Behind the top rail of a sideboard, a small wooden button hangs down and stops each drawer from being pulled right out. The part wanted here holds that button at the right distance behind the rail.

Datum: the rail's rear face and lower edge.

- The rail is 24 mm thick and 66 high, and may be recessed up to 8 mm.
- The button's front face bears on the part 54 mm behind the rail. It pivots 24 mm above the datum on a 3.9 mm screw that enters the part by 15 mm.
- The button is 24 mm wide and reaches 38 mm below its pivot.
- The drawer's upper edge passes 1.5 mm below the datum; nothing may hang lower. The cabinet top is 66 mm above it.
- A tug on the drawer presses the button's tip forward with 200 N.
- Needed: 1200 a year.

The tug pushes the block towards the rail, but below its centre, so the joint must resist tilting. I use a plain sawn block of acacia, 60 mm wide, 48 high and 59 long. Of that length, 5 mm sits glued in a housing in the rail and 54 mm sets the button's distance.

The moment is 200 × 38 = 7600 N mm. Over a 60 × 48 mm joint this gives 7600 / 23 040 ≈ 0.3 MPa, which is little for wood glue.

With the pivot at mid-height, the lower face is level with the rail's edge. The drawer passes 1.5 mm beneath, and the button is backed down to that edge. A 2.8 mm pilot hole, 18.5 mm deep, takes the screw without splitting the block. There is nothing else to machine.

The part in CadQuery (millimetres):

```python
"""Stop block.

The origin is the pivot on the block's rear face, 54 mm behind the rail and
24 mm above the rail's lower edge. Z points up and the rail lies towards -Y.
"""

import cadquery as cq

FACE_T = 24
HOUSING = 5
FRONT_T = 18
BORDER_T = 6
BOX_D = 288
TURN_T = 9
STROKE, STOP_L, STOP_H = 225, 60, 48  # the drawer's travel; the block's width and height
STOP_D = BORDER_T + FRONT_T + BOX_D - TURN_T - FACE_T - STROKE
STRIP_SCREW = (4, 25)
PILOT = {3: 2.1, 4: 2.8}
PILOT_DEPTH = {3: 15, 4: 18.5}

stop = (
    cq.Workplane("ZX")
    .rect(STOP_H, STOP_L)
    .extrude(-(STOP_D + HOUSING))
    .faces(">Y")
    .workplane(origin=(0, 0, 0))
    .hole(PILOT[STRIP_SCREW[0]], PILOT_DEPTH[STRIP_SCREW[0]])
)

result = stop
```
